The steel lever of a shut-off valve needs a covering for the hand, easy to spot across a boiler room and kinder than bare metal on a hot line. X is measured from the lever's pivot.

The arm to be covered is flat, zinc plated, 3 mm thick and 17 mm wide. It is straight from X 27.4, where a bend ends, to its tip at X 92, which has corners of 5 mm radius. There is a 6 mm hole through it at X 78.

People push sideways with up to 65 N at about X 80, sometimes in wet gloves, and the covering mustn't creep off the end. There is 7 mm of room above the arm, and the tip may grow to X 105. Underneath, keep it thin, because fingers have to fit over the pipe. 200,000 a year.

Soft PVC in red, moulded straight onto the plated lever, gives colour and a warm surface with no glue and no fitting step.

It starts at X 32.5, because the mould pinches the strip outside the mouth and has 5.1 mm of flat to close on there. A mouth at X 27.5, just past the bend, would leave only 0.1 mm, so the mould would close on the bend and let PVC flash out. The grip is 60.5 mm long and closed round the tip. The walls are 1 mm, and 1.2 mm on top: the melt runs first through the thicker top and presses the lever down onto its supports in the mould.

Those supports leave their marks underneath: four slots of 12 × 2 mm across the arm, and a 6 mm hole where a pilot stood in the lever's own hole. The pilot stops 0.5 mm short of the lever's top face, so the PVC fills that last bit of the hole and keys the grip against sliding off.

The long edges and the tip are rounded to 1.6 mm for the hand. The mouth stays square, where the mould pinches the strip.

The model, in CadQuery:

```python
"""Grip."""

import cadquery as cq

LEVER_T = 3
LEVER_W, LEVER_REACH, LEVER_END_R = 17, 92, 5
ROLL_R = 0.3  # of its upper edge: as much as punching and tumbling leave
PILOT_D, PILOT_X, PILOT_FILL = 6, 78, 0.5  # pilots the lever in die and mould; the grip keys into its mouth
GRIP_X, GRIP_R = 32.5, 1.6  # the mouth stands clear of the bend: the mould pinches flat strip outside it
GRIP_WALL, GRIP_TOP = 1, 1.2
REST_L, REST_W, REST_X = 12, 2, range(42, 88, 15)  # slots underneath, from the mould's rests for the lever

# The lever's arm, as far as the grip covers it.
lever = (
    cq.Workplane("XY")
    .box(LEVER_REACH - GRIP_X, LEVER_W, LEVER_T, centered=(False, True, True))
    .edges("|Z and >X").fillet(LEVER_END_R)
    .faces(">Z").edges("not <X").fillet(ROLL_R)  # the upper edge, all round
    .faces(">Z").workplane(origin=(PILOT_X - GRIP_X, 0, 0))
    .hole(PILOT_D)
)

# where the mould's rests and pilot stood
rests = (
    cq.Workplane("XY", origin=(0, 0, LEVER_T / 2 - PILOT_FILL))
    .pushPoints([(x - GRIP_X, 0) for x in REST_X])
    .slot2D(REST_L, REST_W, 90)
    .pushPoints([(PILOT_X - GRIP_X, 0)])
    .circle(PILOT_D / 2)
    .extrude(-LEVER_T - GRIP_WALL)
)

# The origin is the middle of its mouth.
grip = (
    cq.Workplane("XY", origin=(0, 0, -LEVER_T / 2 - GRIP_WALL))
    .box(LEVER_REACH + GRIP_WALL - GRIP_X, LEVER_W + 2 * GRIP_WALL, GRIP_WALL + LEVER_T + GRIP_TOP,
         centered=(False, True, False))
    .edges("|Z and >X").fillet(LEVER_END_R + GRIP_WALL)
    .faces("|Z").edges("not <X").fillet(GRIP_R)
    .cut(lever)
    .cut(rests)
)

result = grip
```
